A short set of cross belts is lifted between conveyor rollers by two guided air cylinders. On each cylinder, this piece links the moving head to the two long beams that carry the belts. x is measured from the cylinder's axis.

- Cylinder head: flat, 142 mm along x and 54 mm across, with two M8 threads at x = ±35 on the centre line.
- Beams run across at x = -235 and 125. Each is held by two M8 screws from below, 20 mm either side of the centre line, through an 18 mm spacer 40 mm wide and 70 mm long across.
- Either beam may press down with up to 600 N.
- Give at the beams: under 1 mm.
- Stroke 25 mm, several times a minute; 80 a year.

All the faces are level, so a flat bar shape is enough. It is laser-cut from 10 mm S235, 410 × 80 mm, and zinc plated.

The longer arm decides the thickness. From the head's edge to the beam at x = -235 is 164 mm, so 600 N gives 98 N m and about 74 MPa. The end drops about 0.6 mm, within the 1 mm allowed. At 8 mm it would drop about 1.2 mm.

The plate runs from x = -260 to 150, 25 mm past each beam's axis, so it supports the full 40 mm of each spacer. Its 80 mm width covers the spacer's 70 mm. Six 9 mm holes take the M8 screws: two for the head and two at each beam. Corners have a 5 mm radius.

The part in build123d (millimetres):

```python
"""Yoke."""

from build123d import *

X, Y, Z = Vector(1, 0, 0), Vector(0, 1, 0), Vector(0, 0, 1)
BASE = (Align.CENTER, Align.CENTER, Align.MIN)


def grid(across, along, x=0, y=0):
    """The four corners of a rectangle about x, y."""
    return [(x + a * across / 2, y + b * along / 2) for a, b in ((-1, -1), (1, -1), (1, 1), (-1, 1))]


CLEAR = {4: 4.5, 5: 5.5, 6: 6.6, 8: 9, 10: 11, 12: 13.5, 14: 15.5, 16: 17.5, 20: 22}  # ISO 273, medium
PAIR = (-20, 20)  # the two screws of a nut strip
TRANSFER_BEARERS = (4790, 5150)
HOIST = dict(bore=50, stroke=25, width=146, thick=60, length=90, rods=110, rod=20, screw=8, holes=grid(74, 50, 0, -45), taps=(-35, 35))
HOIST_X = 5025
YOKE = (80, 10)


def at(point, up=Z, along=None):
    """A place whose z points up and whose x points along."""
    if along is None:
        along = Y if abs(up.X) > 0.9 else X
    return Plane(Vector(point), along, up).location


def slab(corners, thickness, radius=0, plane=Plane.XY, mode=Mode.ADD):
    with BuildSketch(plane) as outline:
        Polygon(*corners, align=None)
        if radius:
            fillet(outline.vertices(), radius)
    extrude(outline.sketch, amount=thickness, dir=plane.z_dir, mode=mode)


def plate(length, width, thickness, radius=0, x=0, y=0):
    slab(grid(length, width, x, y), thickness, radius)


def boss(d, length, points=((0, 0, 0),), way=Z, mode=Mode.ADD):
    with Locations(*[at(p, way) for p in points]):
        Cylinder(d / 2, length, align=BASE, mode=mode)


def holes(d, points=((0, 0, 0),), way=Z, depth=500):
    boss(d, depth, points, way, Mode.SUBTRACT)


with BuildPart() as yoke:
    plate(TRANSFER_BEARERS[1] - TRANSFER_BEARERS[0] + 50, *YOKE, 5, sum(TRANSFER_BEARERS) / 2 - HOIST_X)
    holes(CLEAR[8], [(x - HOIST_X, y) for x in TRANSFER_BEARERS for y in PAIR] + [(x, 0) for x in HOIST["taps"]])

result = yoke.part
```
